One side of a rover arm's shoulder stands on a turntable and carries the joint's reducer; take the shoulder axis as datum, with the reducer's mounting face outward. The turntable's top is 93 mm below, with M5 threads at ±25 and ±50 mm along it, 23 mm inboard of the mounting face, and screw heads to keep clear of from 40 mm inboard; the reducer has a spigot of 89.9 mm that passes through and ten M4 threads on a 122 mm circle, the first straight down, an encoder hangs inside on two M3 screws 77 mm down at +1 and +19 mm, and a cross strap takes M4 screws at +62 mm, 42 and 58 mm down. It must bear 115 N m about the axis, 150 at peak, in dusty air, and two are built a year.

The torque acts in the plane of the upright, so a flat plate is stiff where it matters. The only awkward place is the foot. Cutting and bending one sheet avoids a bolted corner, and 5052-H32 takes a bend that 6061-T6 may crack in.

I use 4 mm sheet, with an inner bend radius of 4. The plate is 136 mm wide, round above the axis, with a 90 mm opening for the spigot. The foot turns 33 mm inward, 7 short of the screw heads. The encoder's two holes are tapped M3 in the plate, since its screws come from inside.

At 115 N m the two foot screws on the lifting side pull with 920 and 460 N. From the edge of their heads to the middle of the plate is 17 mm, so half the foot, 68 x 4, sees 1,380 × 17 / 181 = 130 MPa. At peak it is about 170, against a yield near 190. That's the tightest spot, so the foot shouldn't get any thinner.

CAD program (CadQuery, mm):

```python
"""Drive upright."""

import cadquery as cq

SHOULDER_Z = 150  # above the frame
CLEAR = {2.2: 2.4, 3: 3.4, 4: 4.5, 5: 5.5, 6: 6.6}  # ISO 273 medium

SPACER_H = 16
TUBE_H = 10
PLATFORM_T = 4
PLATFORM_Z = SPACER_H + TUBE_H
PLATFORM_TOP = PLATFORM_Z + PLATFORM_T
SLEW_H = 15
SLEW_TOP = PLATFORM_TOP + SLEW_H
DISC_TOP = SLEW_TOP + 12
DRUM_D, DRUM_SPIGOT, PLATE_T = 136, 90, 4
SENSOR_FOOT = (77, 10)
SENSOR_SCREWS = [(SENSOR_FOOT[1] + d, -SENSOR_FOOT[0]) for d in (-9, 9)]

UPRIGHT_Y, FOOT_IN, FOOT_SCREW_Y, FOOT_SCREWS = 75, 42, 52, (-50, -25, 25, 50)
UPRIGHT_H = SHOULDER_Z - DISC_TOP
STRAP_SCREWS_AT = [(62, -58), (62, -42)]

t, r, foot = PLATE_T, DRUM_D / 2, FOOT_IN - UPRIGHT_Y

# the bent plate, drawn in (y, z)
part = (
    cq.Workplane("YZ")
    .moveTo(0, 0)
    .lineTo(2 * t - UPRIGHT_H, 0)
    .tangentArcPoint((-UPRIGHT_H, -2 * t), relative=False)
    .lineTo(-UPRIGHT_H, foot)
    .lineTo(t - UPRIGHT_H, foot)
    .lineTo(t - UPRIGHT_H, -2 * t)
    .tangentArcPoint((2 * t - UPRIGHT_H, -t), relative=False)
    .lineTo(0, -t)
    .close()
    .extrude(r, both=True)
    .union(cq.Workplane("XY").circle(r).extrude(-t))
)

# the openings for the reducer, its sensor and the strap
part = (
    part.copyWorkplane(cq.Workplane("XY"))
    .circle(DRUM_SPIGOT / 2)
    .cutBlind(-t)
    .polarArray(122 / 2, -90, 360, 10)
    .circle(CLEAR[4] / 2)
    .cutBlind(-t)
    .pushPoints(SENSOR_SCREWS)
    .circle(3 / 2)
    .cutBlind(-t)
    .pushPoints(STRAP_SCREWS_AT)
    .circle(CLEAR[4] / 2)
    .cutBlind(-t)
)

# the screws of the foot
result = (
    part.copyWorkplane(cq.Workplane("XZ", origin=(0, -UPRIGHT_H, 0)))
    .pushPoints([(x, FOOT_SCREW_Y - UPRIGHT_Y) for x in FOOT_SCREWS])
    .circle(CLEAR[5] / 2)
    .cutBlind(-t)
)
```
